- Closes the lower end of a dry underwater housing and carries the pan axis's output bearing, seals and gear. 100 units a year, one in each.
- Datum: the column's end face, depths measured into the column.
- Column: Ø88 outside, Ø72 H8 bore, eight M4 threads evenly spaced from 0° on an 80 mm circle, one Ø3 dowel at 22.5° on the same circle.
- Output shaft: Ø29.97 journal through the centre, sealed by a 30 × 35 × 3.6 lip seal and a 29.87 × 1.78 X-ring. Its Ø41 shoulder, from 5.5 to 7.5 mm deep, bears on the bearing's inner ring.
- Seal retainer: acetal ring, Ø48.1 × 2.2, pressed in over the lip seal. Its outer face lies 5.7 mm outside the datum.
- Crossed roller bearing: 35 × 60 × 10, from 7.5 to 17.5 mm deep.
- Gear housing: Ø71, seated at 15.5 mm and centred on the bearing's outer ring. It has eight M3 screw holes and two Ø2.5 dowel holes on a 65.5 mm circle: screws at ±36, ±72, ±108 and ±144°, dowels at 90 and 180°.
- Outside, a fixed floor lies 6 mm from the datum, with a groove for screw heads on the 80 mm circle.
- 10 MPa of sea water outside. The shaft is pushed inward with 7.1 kN. In a jolt on deck the joint takes 48 N m about its axis and 110 N m of overturning.
- It must come out with hand tools.

Seals, bearing and spigot share one axis, so this is a turned part in 6061-T6, hard anodised against the sea. The bearing seat and the dowel holes are masked: they are drawn to size, and the coat would take 0.04 mm off their diameters. The flange's Ø3 hole lies outside the O-rings, so its dowel is set in isolating paste, which fills the hole and keeps the sea off the bare metal.

A 5 mm flange leaves 1 mm to the fixed floor. It rests on the column's end, so the sea's 10 × π/4 × 72² = 41 kN goes into metal at about 25 MPa and not into the screws. The spigot is turned to Ø71.88, which leaves 0.04 mm of play once both sides are coated. Its two grooves squeeze 1.5 mm O-ring cord by about 23%.

From the wet side the bore steps through a recess for the seal's retainer, the lip seal, the X-ring groove and the bearing seat. The seat is 8 mm deep, so 2 mm of the outer ring stands out to centre the gear housing. The Ø2.5 dowels leave 1.5 mm of wall beside that seat.

Two M4 jacking threads push the cap off its O-rings.

CAD program (build123d, mm):

```python
"""Pan cap. z runs into the column from the cap's outer face; the column's end face, the datum, lies at z = 5."""

import math
from dataclasses import dataclass
from build123d import *

COLUMN_D = 88
LEAD_IN = 0.5  # chamfer on bores, spigots and rims
SPIGOT_PLAY = 0.04
COAT_GROWTH = 0.04  # what hard anodising adds to a diameter: seal seats, spigots and pilots are wet, so they are coated too
CAP_PLAY = SPIGOT_PLAY + 2 * COAT_GROWTH
COLUMN_BORE = 72
PAN_SEAT, PAN_PCD = 5, 80  # flange of the pan cap
PAN_GROOVE_D = 69.6
PAN_GROOVE_W = 2
PAN_GROOVES = (6.5, 9.7)
DOWEL_D = 3
DOWEL_SEAT = 5.5
GEAR_DOWEL_D = 2.5  # it only clocks the gear housing, and leaves 1.5 of wall to the bearing's seat
JOURNAL_D = 30
KEEPER_D = 48
KEEPER_T = 1.5
GLAND_D, GLAND_L = 35, 3.6  # lip seal 30 x 35
X_GROOVE_D = 33
X_GROOVE_W = 2.2
X_GROOVE_AT = 6.5
ROLLER_D = 60
ROLLER_W = 10
ROLLER_AT = 12.5
ROLLER_SHOULDER_T = 2
ROLLER_PROUD = 2  # its outer ring pilots the gear housing
SPLINE_D = 60
DRIVE_D = 71
DRIVE_PCD = (DRIVE_D + SPLINE_D) / 2  # the gear housing's screws stand in the middle of its rim
GEAR_ANGLES = (36, 72, 108, 144)
SHIM_AT = ROLLER_AT + ROLLER_W
GEAR_AT = SHIM_AT - ROLLER_PROUD
UP, DOWN = (0, 0, 1), (0, 0, -1)
UNDER_FACE = (Align.CENTER, Align.CENTER, Align.MAX)
COARSE = {2: 0.4, 2.5: 0.45, 3: 0.5, 4: 0.7, 5: 0.8, 6: 1}
CLEARANCE = {2: 2.4, 2.5: 2.9, 3: 3.4, 4: 4.5, 5: 5.5, 6: 6.6}
SUNK_HEAD, SUNK_BY = 2.24, 0.1  # ISO 10642: head over thread, and how far it lies under the face
DRILL_POINT = 140


@dataclass(frozen=True)
class Holes:
    """Like holes: their mouths, the way these look, the drill, and what follows it."""

    name: str
    mouths: list
    way: tuple
    d: float
    depth: float
    blind: bool = False
    finish_d: float = 0  # of the tap or reamer
    finish_depth: float = 0
    pitch: float = 0  # 0 for a reamed hole
    counterbore: tuple = ()
    countersink: float = 0


def circle(pcd, count, z=0, first=0):
    angles = [math.radians(first + 360 * k / count) for k in range(count)]
    return [(pcd / 2 * math.cos(a), pcd / 2 * math.sin(a), z) for a in angles]


def mirrored(pcd, angles, z=0):
    return [p for side in (1, -1) for angle in angles for p in circle(pcd, 1, z, side * angle)]


def tapped(name, mouths, way, size, depth, blind=True):
    pitch = COARSE[size]
    return Holes(name, mouths, way, round(size - pitch, 2), depth + 2 * pitch * blind, blind, size, depth, pitch)


def reamed(name, mouths, way, depth, blind=True, d=DOWEL_D, play=0):
    return Holes(name, mouths, way, d - 0.2, depth + 0.6 * blind, blind, d + play, depth)


def passing(name, mouths, way, size, depth, counterbore=(), sunk=False):
    return Holes(name, mouths, way, CLEARANCE[size], depth, counterbore=counterbore, countersink=sunk * (SUNK_HEAD * size + 2 * SUNK_BY))


def drill(holes):
    """Cuts a set of holes into the part that is being built."""
    r = holes.d / 2
    with Locations(*[Plane(mouth, z_dir=holes.way) for mouth in holes.mouths]):
        Cylinder(r, holes.depth, align=UNDER_FACE, mode=Mode.SUBTRACT)
        if holes.finish_d:
            Cylinder(holes.finish_d / 2, holes.finish_depth, align=UNDER_FACE, mode=Mode.SUBTRACT)
        if holes.counterbore:
            Cylinder(holes.counterbore[0] / 2, holes.counterbore[1], align=UNDER_FACE, mode=Mode.SUBTRACT)
        if holes.countersink:
            Cone(0, holes.countersink / 2, holes.countersink / 2, align=UNDER_FACE, mode=Mode.SUBTRACT)
        if holes.blind:
            with Locations((0, 0, -holes.depth)):
                Cone(0, r, r / math.tan(math.radians(DRILL_POINT / 2)), align=UNDER_FACE, mode=Mode.SUBTRACT)


@dataclass(frozen=True)
class Turned:
    """Half section of a round piece. Outside and inside run upward as (diameter, z) or (diameter, z, corner radius); a groove is (from diameter, to diameter, z, width)."""

    outside: list
    inside: list = ()
    grooves: list = ()


def half_section(piece):
    inside = piece.inside or [(0, piece.outside[0][1]), (0, piece.outside[-1][1])]
    corners = list(dict.fromkeys([*piece.outside, *reversed(inside)]))
    with BuildSketch(Plane.XZ) as sketch:
        Polygon(*[(c[0] / 2, c[1]) for c in corners], align=None)
        for d, z, radius in (c for c in corners if len(c) == 3):
            fillet(sketch.vertices().sort_by_distance((d / 2, z, 0))[0], radius)
        for mouth, root, z, width in piece.grooves:
            with Locations((min(mouth, root) / 2, z)):
                Rectangle(abs(mouth - root) / 2, width, align=Align.MIN, mode=Mode.SUBTRACT)
    return sketch.sketch


def land(d, z0, z1, below=0, above=0):
    """An outside diameter from z0 to z1, with a chamfer at either end."""
    return [*[(d - 2 * below, z0)] * bool(below), (d, z0 + below), (d, z1 - above), *[(d - 2 * above, z1)] * bool(above)]


def bore(d, z0, z1, below=0, above=0):
    """An inside diameter from z0 to z1, with a chamfer at either end."""
    return [(2 * d - x, z) for x, z in land(d, z0, z1, below, above)]


CAP_DOWEL_ANGLE = 22.5
SHAFT_WAY_D = JOURNAL_D + 0.16 + COAT_GROWTH  # a gap that the seals can bridge at 10 MPa
RING_RELIEF_D, RING_RELIEF = 51.5, ROLLER_SHOULDER_T + 0.5
GLAND_AND_SEAT = [
    *bore(KEEPER_D, 0, KEEPER_T, below=0.3),
    *bore(GLAND_D, KEEPER_T, KEEPER_T + GLAND_L, below=0.3),
    *bore(SHAFT_WAY_D, KEEPER_T + GLAND_L, ROLLER_AT - RING_RELIEF, above=0.3),
    *bore(RING_RELIEF_D, ROLLER_AT - RING_RELIEF, ROLLER_AT),
    *bore(ROLLER_D, ROLLER_AT, GEAR_AT, above=LEAD_IN),
]
X_GROOVE = (SHAFT_WAY_D, X_GROOVE_D, X_GROOVE_AT, X_GROOVE_W)
GEAR_THREADS = tapped("gear housing screws", mirrored(DRIVE_PCD, GEAR_ANGLES, GEAR_AT), UP, 3, 7)
GEAR_DOWELS = reamed("gear housing dowels", [p for angle in (90, 180) for p in circle(DRIVE_PCD, 1, GEAR_AT, angle)], UP, DOWEL_SEAT, d=GEAR_DOWEL_D)
PAN_CAP = Turned(
    [*land(COLUMN_D, 0, PAN_SEAT, 0.3, 0.3), *land(COLUMN_BORE - CAP_PLAY, PAN_SEAT, GEAR_AT, above=LEAD_IN)],
    GLAND_AND_SEAT,
    [X_GROOVE, *[(COLUMN_BORE, PAN_GROOVE_D, z, PAN_GROOVE_W) for z in PAN_GROOVES]],
)
PAN_CAP_SCREWS = passing("cap screws", circle(PAN_PCD, 8), DOWN, 4, PAN_SEAT)
PAN_CAP_DOWEL = reamed("cap dowel", circle(PAN_PCD, 1, 0, CAP_DOWEL_ANGLE), DOWN, PAN_SEAT, blind=False)
PAN_CAP_JACKS = tapped("jacking threads", circle(PAN_PCD, 2, 0, -CAP_DOWEL_ANGLE), DOWN, 4, PAN_SEAT, blind=False)

with BuildPart() as cap:
    revolve(half_section(PAN_CAP), Axis.Z)
    drill(PAN_CAP_SCREWS)
    drill(PAN_CAP_DOWEL)
    drill(PAN_CAP_JACKS)
    drill(GEAR_THREADS)
    drill(GEAR_DOWELS)

result = cap.part
```
